In a welding wire feeder, two levers press the upper rolls on to the wire, one at the left and one mirrored at the right; one part should serve both, 600 a year. Each swings on a shoulder screw 8 mm in diameter and 12 mm long, between the feeder's floor and the screw's head. Measured outward and upward from that pivot, the roll's axle, an M6 shoulder screw, is at (22, -17). A tension rod stands at 59 mm outward, and its sleeve, 7 mm in diameter with a 14 mm collar, presses down at 7 mm height with up to 150 N. To thread new wire, the rod tips outward and clear, and the lever opens 45°. A 4 mm pin in the lever, 14 mm from the pivot and 35° below level, then meets a stop in the floor.

The rod must tip out sideways, so the outer end is a fork: a slot 7.2 mm wide, open at the end, for the 7 mm sleeve. The collar rests on the two tines.

The lever is milled from 6061-T6 plate, 11.75 mm thick, which leaves 0.25 mm of end play on the 12 mm shoulder. Its levers of 59 and 22 mm raise 150 N at the rod to about 400 N at the roll. The body is deep round pivot and axle. The tail is 10 mm deep, and 15 mm inboard of the rod it sees 150 × 15 / (11.75 × 10² / 6) = 11 MPa.

All three holes go right through: 8 mm reamed for the pivot, M6 for the axle, and a press fit for the stop pin. Turned over, the same part therefore serves the other side. Tumbling finishes it.

CAD program (CadQuery, mm):

```python
"""Pressure arm."""

import math
import cadquery as cq

PIN_GRIP = 0.02
FEED_MODULE = 1
FEED_TEETH = 36
ROLL_X = 33
ROLL_Y = FEED_MODULE * FEED_TEETH / 2
FEEDER_HALF = 76
FEEDER_FLOOR = -24
AXLE_Z = -12
PIVOT = (11, 35)
ROD_X = 70
ARM_TOP = 42
ROD_SLOT = 7.4
ARM_STOP_R = 14
ARM_STOP_AT = -35
ARM_PLAY = 0.25  # a pressure arm's end play on its pivot


def arm_stop(turn):
    """Where a pressure arm's stop pin stands when the arm is opened so far."""
    angle = math.radians(ARM_STOP_AT + turn)
    return (PIVOT[0] + ARM_STOP_R * math.cos(angle), PIVOT[1] + ARM_STOP_R * math.sin(angle))


def make_pressure_arm():
    """The tension rod swings into its forked end. The origin lies at the wire's height but 18 mm behind it, midway between the two levers, and halfway through the thickness; x is outward, y is up, and the pivot is at (11, 35)."""
    half = (AXLE_Z - FEEDER_FLOOR) / 2
    corners = [(3, ARM_TOP, 5), (3, 28, 5), (26, 9, 6), (42, 9, 6), (54, 32, 7), (FEEDER_HALF + 2, 32, 1), (FEEDER_HALF + 2, ARM_TOP, 1)]
    arm = cq.Workplane("XY").polyline([(x, y) for x, y, r in corners]).close().extrude(half - ARM_PLAY / 2, both=True)
    for x, y, r in corners:
        arm = arm.edges("|Z").edges(cq.selectors.NearestToPointSelector((x, y, 0))).fillet(r)

    slot = (
        cq.Workplane("XZ")
        .center(ROD_X + 10.1, 0)
        .slot2D(20 + ROD_SLOT - 0.2, ROD_SLOT - 0.2)
        .extrude(-ARM_TOP)
    )
    return (
        arm.cut(slot)
        .faces(">Z")
        .workplane(origin=(0, 0, 0))
        .pushPoints([PIVOT])
        .hole(8)
        .pushPoints([(ROLL_X, ROLL_Y)])
        .hole(6)
        .pushPoints([arm_stop(0)])
        .hole(4 - PIN_GRIP)
    )


result = make_pressure_arm()
```
